Behind the suction roller of a robot vacuum cleaner, fine dust escapes under the guard. Close that gap with a wiper that rides just over hard floors and gives way on carpet.

Measure from the roller's axis: y backward, z up. The floor lies at z -19. The roller is 38 mm in diameter and 165 long. Behind its opening, whose edge is at y 15.7, the plastic guard (ABS) offers a flat underside at z -14.3, back to y 27.6 and over more than the roller's length.

The whole roller unit floats on the floor by its own weight, so the wiper mustn't lift it. It meets grit, hair and mop water at 0.3 m/s. Yearly need: 30,000.

Since the section is the same from end to end, an extruded EPDM profile cut to 165 mm does the job and needs only a cheap die. EPDM stands water and wear and stays soft.

The profile is a foot and a blade. The foot is 5.3 mm wide and about 1 mm thick, and is glued to the guard's underside just behind the opening. The blade drops 4.0 mm and, at its nominal size, ends 0.7 mm above a hard floor, which closes most of the gap. Rubber profiles of this size are extruded to about ±0.5 mm, so the tip rides 0.2 to 1.2 mm above the floor. With a drop of 4.4 mm, some blades would reach up to 0.2 mm too low and carry the roller unit.

The blade is 0.6 mm thick from foot to tip, stands 3 mm free and is made in EPDM of 50 Shore A. It then takes about 0.8 N to push the tip back by 1 mm over the whole length, well below the few newtons that the roller unit weighs, so the blade gives way on carpet. Grit bends it too, but it springs back. A blade that tapers from 2.8 mm at the root to 1 mm at the tip would stay upright against grit, but with 3.2 mm standing free it would take about 20 N even in this soft rubber.

Its front face leans slightly toward the roller but stays more than 2 mm clear of it, so the vanes can't catch it.

CAD program (CadQuery, mm):

```python
"""Guard lip, extruded in EPDM of 50 Shore A."""

import cadquery as cq

ROLLER_D = 38
ROLLER_L = 165
ROLLER_Z = ROLLER_D / 2
GUARD_LOW = -14.3
# The blade is 0.6 thick, to bend on carpet, and ends 0.7 above the floor
LIP_SECTION = [(16.2, GUARD_LOW), (21.5, GUARD_LOW), (21.5, GUARD_LOW - 1), (16.6, GUARD_LOW - 1), (16, 0.7 - ROLLER_Z), (15.4, 0.7 - ROLLER_Z)]

lip = cq.Workplane("YZ").polyline(LIP_SECTION).close().extrude(ROLLER_L / 2, both=True)

result = lip
```
